On top of a petrol cap, a knob shuts or opens the tank's vent with a quarter turn. This seal lies between them. Heights are from the cap's top face; positions are by radius and angle about the knob's axis.
- Vent hole: 2 mm, at 8.2 mm and 0 degrees.
- Stop post: 6.2 mm across, at 8.2 mm and 135 degrees.
- Relief valve: its rubber rim is 5.8 mm across, at 8.2 mm and -45 degrees, and must lift freely.
- Knob stem: 6.9 mm, turning in a 7.3 mm hole on the axis. Petrol must not creep out along it.
- The knob presses with two opposed rings, 3.8 mm inside and 6.2 mm outside, at radius 8.2 mm. Their faces stand at 1.55 mm. The knob's rim, 28.6 mm across, stands at 2.6 mm, and air must pass under it.
- Holds 7 kPa when shut. Petrol vapour, rain, frost.
- 30,000 a year.

Two leaks have to be stopped, at the vent hole and along the stem, and one piece can do both. I press it in NBR, which stands petrol, and glue it to the cap so that the knob can't drag it round.

It is a disc 2 mm thick. The knob's rings stand at 1.55 mm, so they sink 0.45 mm into it. The hole over the vent is 2.5 mm, well inside the 3.8 mm ring that closes round it.

In the middle stands a tapered lip with a 6 mm bore. The 6.9 mm stem stretches it by 0.45 mm a side, and it stays tight while the stem turns. This lip is why the seal is moulded and not simply punched from sheet.

Two 6.2 mm holes let the stop post through and leave the relief valve free to lift. The disc is 27 mm across and ends 0.6 mm under the knob's rim, which is the air's way in when the vent is open.

CAD program (CadQuery, mm):

```python
"""Vent seal. Its lip grips the knob's stem."""

import math
import cadquery as cq

VENT_R, VENT_PAD = 8.2, 3.1
VENT_STOP = (-VENT_R * math.sqrt(0.5), VENT_R * math.sqrt(0.5))  # midway between where the two pads stand at the ends of a quarter turn
RELIEF = (-VENT_STOP[0], -VENT_STOP[1])
VENT_SEAL = (27, 2, [((0, 0), 6), ((VENT_R, 0), 2.5), (VENT_STOP, 2 * VENT_PAD), (RELIEF, 2 * VENT_PAD)])


def turned(*section):
    """A solid of revolution about z, from the corners (radius, z) of its section."""
    return cq.Workplane("XZ").polyline(section).close().revolve(360, (0, 0, 0), (0, 1, 0))


def disc(d, thickness, holes):
    sketch = cq.Workplane("XY").circle(d / 2)
    for at, hole in holes:
        sketch = sketch.moveTo(*at).circle(hole / 2)
    return sketch.extrude(thickness)


result = disc(*VENT_SEAL).union(turned((3, 1), (4.5, 1), (3.9, 3.5), (3, 3.5)))
```
